We need the tube that joins the two ends of an electric push-rod actuator and guides its piston; 500 a year. Take the rear face as datum.

- The end pieces stand 195 mm apart. Each has a 50.96 mm spigot, 4 long, and four M6 screws on a 46.5 mm square that reach up to 17 mm in. Flat gaskets seal both faces.
- The piston's wear rings suit a 50 mm bore. Two opposite keys, 8.06 wide, reach 28.2 mm from the axis. The piston can be set to any angle, so you choose where they run.
- A G1/8 breather screws into the right side, seen from the front, 52 mm from the datum, with 4 mm of thread.
- Customers drop standard 5 mm T-slot switches in from the side; a magnet on the piston works them.
- A motor lies above, its underside 40 mm over the axis.

The load is 5 kN along the axis both ways, and 4.7 N m through the keys. If the piston runs into its front buffer at full speed, the tube takes 14 kN of pull and about 13 N m for a moment. Dry workshop air.

Bore, keyways, switch slots and screw channels all run the full length, so one extrusion die makes them, and 98 m a year feeds it. The profile is then drawn to bring bore and keyways to H11, which extrusion alone can't hold. The section is 60 mm square in 6063, which stays 10 mm below the motor. About 1,280 mm² of metal carries 5 kN at 4 MPa, and the 14 kN of an overrun at 11 MPa.

The four channels are 5 mm, the tapping size for M6, so the ends only need threading, 20 deep.

The keyways are 8.2 wide and lie 62° from level, each beside a screw channel, with about 2 mm of wall left outside them. Level keyways would come out between the switch slots, where the breather sits. The slots are 13 mm above and below the axis, with 5.3 mm mouths and lips 1.2 thick; about 2.4 mm of wall remains behind them.

After sawing, both ends are faced and bored 51 mm, 4.5 deep, so that the spigots centre the end pieces and never bottom. The breather's hole opens into the bore where the wear rings pass, and a sharp inner edge would shave them. A 45° countersink from inside therefore breaks it, by 0.3 mm at the hole's front and rear and by up to 1 mm at its sides, where the bore curves inward. It ends short of the breather's 4 mm of thread. Clear anodising follows.

The part in build123d (millimetres):

```python
"""Barrel. z runs forward from the rear face, y is up, and +x is the breather's side. BREATHER_AT counts from BLOCK_L behind the rear face."""

import math
from build123d import *

STROKE = 100
PITCH = {3: 0.5, 4: 0.7, 5: 0.8, 6: 1}
EDGE = 0.3
LEAD_IN = 0.5
SQUARE, SQUARE_R, BARREL_L = 60, 6.5, STROKE + 95
BORE = 50  # drawn to H11 with its keyways, as in pneumatic profile tube
TIE_SQUARE, TIE, TIE_DEPTH = 46.5, 6, 20  # the square of a 50-bore ISO 15552 cylinder, but with M6
SLOT_Y, SLOT_MOUTH = 13, 5.3  # the standard cylinder T-slot: a 5 mm switch (SMT-8M, MZT8) drops in from the side and clamps under the lips
SLOT_W, SLOT_DEPTH, SLOT_LIP, SLOT_R = 6.5, 4.6, 1.2, 0.8
RECESS_W, RECESS_FLOOR_W, RECESS_DEPTH = 36, 33, 1
KEYWAY_W, KEYWAY_TOP, KEYWAY_TURN, PROFILE_R = 8.2, 28.5, 62, 0.4  # in the thick wall between recess and screw channel
SEAT_D = 51
SEAT_DEPTH = 4.5
BREATHER_AT = 82
G18_D = 9.728
BLOCK_L = 30


def outline(outside, inside=None):
    """Corners (diameter, z) of a turned piece's half section, from its outside and its bore, both with z rising. A third number chamfers that corner."""
    inside = inside or [(0, outside[0][1]), (0, outside[-1][1])]
    ring = [*outside, *inside[::-1]]
    corners = []
    for before, here, after in zip(ring[-1:] + ring, ring, ring[1:] + ring[:1]):
        if len(here) == 2:
            corners.append(here)
            continue
        for other in (before, after):
            run = math.hypot((other[0] - here[0]) / 2, other[1] - here[1])
            corners.append((here[0] + (other[0] - here[0]) * here[2] / run, here[1] + (other[1] - here[1]) * here[2] / run))
    return corners


def half_section(outside, inside=None):
    return Face(Wire.make_polygon([(d / 2, 0, z) for d, z in outline(outside, inside)]))


def tap_drill(thread):
    return round(thread - PITCH[thread], 1)


def from_face(z, points, up=True):
    """Places for holes in the face at z, which looks forward, or to the rear."""
    return [Location((x, y, z), (0 if up else 180, 0, 0)) for x, y in points]


def radial(angle, radius, z):
    """A place on a round face, with its z pointing outward."""
    return Rot(0, 0, angle) * Pos(radius, 0, z) * Rot(0, 90, 0)


def square(x, y=None, mid=0):
    return [(i * x / 2, mid + j * (y or x) / 2) for i, j in ((1, 1), (-1, 1), (-1, -1), (1, -1))]


def barrel_section():
    """The extrusion: bore with two keyways, four screw channels, four switch slots, a shallow recess above and below."""
    with BuildSketch() as profile:
        RectangleRounded(SQUARE, SQUARE, SQUARE_R)
        Circle(BORE / 2, mode=Mode.SUBTRACT)
        Rectangle(2 * KEYWAY_TOP, KEYWAY_W, KEYWAY_TURN, mode=Mode.SUBTRACT)
        fillet([v for v in profile.vertices() if abs(v.X) < BORE / 2 - 1 and abs(v.Y) < KEYWAY_TOP], PROFILE_R)
        with Locations(*square(TIE_SQUARE)):
            Circle(tap_drill(TIE) / 2, mode=Mode.SUBTRACT)
        with Locations(*square(SQUARE - SLOT_DEPTH - SLOT_LIP, 2 * SLOT_Y)):
            Rectangle(SLOT_DEPTH - SLOT_LIP, SLOT_W, mode=Mode.SUBTRACT)
        with Locations(*square(SQUARE, 2 * SLOT_Y)):
            Rectangle(SLOT_DEPTH, SLOT_MOUTH, mode=Mode.SUBTRACT)
        with PolarLocations(0, 2):
            Polygon((-RECESS_W / 2, SQUARE / 2), (-RECESS_FLOOR_W / 2, SQUARE / 2 - RECESS_DEPTH),
                    (RECESS_FLOOR_W / 2, SQUARE / 2 - RECESS_DEPTH), (RECESS_W / 2, SQUARE / 2), align=None, mode=Mode.SUBTRACT)
        for depth, apart, radius in ((0, SLOT_MOUTH, PROFILE_R), (SLOT_LIP, SLOT_W, PROFILE_R), (SLOT_DEPTH, SLOT_W, SLOT_R)):
            fillet([v for v in profile.vertices() if math.hypot(SQUARE / 2 - abs(v.X) - depth, abs(abs(v.Y) - SLOT_Y) - apart / 2) < 1e-6], radius)
    return profile.sketch


seat = Solid.revolve(half_section([(BORE, -SEAT_DEPTH - EDGE), (BORE + 2 * EDGE, -SEAT_DEPTH), (SEAT_D, -SEAT_DEPTH),
                                   (SEAT_D, -LEAD_IN), (SEAT_D + 2 * LEAD_IN, 0)]), 360, Axis.Z)
# A 45 degree cone, with z = 0 on the bore: it breaks the breather hole's inner edge, which the wear rings pass
countersink = Solid.revolve(half_section([(G18_D + 2 * EDGE + 2, -1), (G18_D + 2 * EDGE - 2, 1)]), 360, Axis.Z)
section = barrel_section()
with BuildPart() as barrel:
    extrude(section, BARREL_L)
    for z, up in ((0, False), (BARREL_L, True)):
        with Locations(*from_face(z, [(0, 0)], up)):
            add(seat, mode=Mode.SUBTRACT)
        with Locations(*from_face(z, square(TIE_SQUARE), up)):
            Hole(TIE / 2, TIE_DEPTH)
    with Locations(radial(0, SQUARE / 2, BREATHER_AT - BLOCK_L)):
        Hole(G18_D / 2, SQUARE / 4)
    with Locations(radial(0, BORE / 2, BREATHER_AT - BLOCK_L)):
        add(countersink, mode=Mode.SUBTRACT)

result = barrel.part
```
